Behind a cabinet's steel front frame, the heated chamber's mouth needs insulation all round. Sizes are from the mouth's centre and the frame's back. The chamber with its heater measures 647 x 704 mm, and its rubber ring 657 x 714 mm close to the frame. A deck lies 391 mm below and a cover 409 mm above; screw ends reach in to ±375 mm. Other insulation starts 38.5 mm back. Four spacers, 11.5 mm thick, pass through at ±343 and ±311 mm. Screw ends stand up to 5.5 mm behind the frame, at -348 mm, 185 and 225 mm above and below, and at +348 mm, 26 and 46 mm below. The cover's front flange and its screws hang down to 391 mm above the centre and reach 8 mm back. 3,000 a year.

This is a collar of moulded bead foam, 38 mm thick, which fills the depth but for 0.5 mm. One piece leaves no joints at the mouth, where the cabinet would leak most heat.

The outside is 748 x 798 mm. That clears the screw ends at the sides by about 1.5 mm, and the deck and cover by 1 mm each. The opening is 659 x 716 mm at the frame, 1 mm clear of the rubber ring all round.

The outer and inner walls have 1° of draft the same way, so the collar leaves a simple two-part mould. The spacers get 14 mm through-holes, which leave about 6.5 mm of foam towards the opening. The screw ends get blind pockets, 12 mm wide and 8 mm deep. A rebate 10 mm deep along the top front edge makes room for the cover's flange and screws.

CAD program (build123d, mm):

```python
"""Mouth foam, drawn from the mouth's centre and the frame's back: +z runs backward and +y down."""

from build123d import *

W = 770
H = 905
T = 1
FRAME_T = 1.5
IN = W / 2 - T
DECK_Z = 104
FOAM = 25
FOAM_Y = 40
HINGE_PITCH = 40
CH_W = 643
CH_H = 700
CH_R = 20
CH_Z = 495
MOUNT_X = 343
MOUNT_Z = {"front": (184, 806), "rear": (230, CH_Z, 760)}
MOUNTS = {end: [(s * MOUNT_X, z) for s in (-1, 1) for z in zs] for end, zs in MOUNT_Z.items()}
GLASS_PIVOT = (-348, -25)
GLASS_HINGE_Z = (290, 700)
CLEVIS_SCREWS = [(GLASS_PIVOT[0], z + s * HINGE_PITCH / 2) for z in GLASS_HINGE_Z for s in (-1, 1)]
KEEPER_X = 348
KEEPER_SCREWS = (-26, -46)
CUT = Mode.SUBTRACT


def level(z):
    return Plane.XY.offset(z)


def slab(plane, w, h, depth, r=0, at=((0, 0),), taper=0, mode=Mode.ADD):
    """Rectangles, extruded from the plane."""
    with BuildSketch(plane) as sketch, Locations(*at):
        RectangleRounded(w, h, r) if r else Rectangle(w, h)
    extrude(sketch.sketch, depth, taper=taper, mode=mode)


def rods(plane, d, depth, at=((0, 0),), taper=0, mode=Mode.ADD):
    """Circles, extruded from the plane."""
    with BuildSketch(plane) as sketch, Locations(*at):
        Circle(d / 2)
    extrude(sketch.sketch, depth, taper=taper, mode=mode)


def holes(plane, d, at=((0, 0),), reach=4):
    rods(plane.offset(-reach), d, 2 * reach, at, mode=CUT)


def foam_panel(w, h, t=FOAM):
    with BuildPart() as panel:
        slab(level(t), w, h, -t, 5, taper=1)
    return panel.part


MOUTH_FOAM = FOAM_Y - FRAME_T - 0.5

with BuildPart() as collar:
    with Locations((0, CH_Z - (H - T + DECK_Z) / 2)):
        add(foam_panel(2 * (IN - 10), H - 3 * T - DECK_Z, MOUTH_FOAM))
    slab(Plane.XY, CH_W + 16, CH_H + 16, MOUTH_FOAM, CH_R + 8, taper=1, mode=CUT)
    slab(Plane.XY, W, 44, 10, at=[(0, CH_Z - H)], taper=1, mode=CUT)
    rods(Plane.XY, 14, MOUTH_FOAM, [(x, CH_Z - z) for x, z in MOUNTS["front"]], taper=1, mode=CUT)
    holes(Plane.XY, 12, [*((x, CH_Z - z) for x, z in CLEVIS_SCREWS), *((KEEPER_X, -z) for z in KEEPER_SCREWS)], 8)

result = collar.part
```
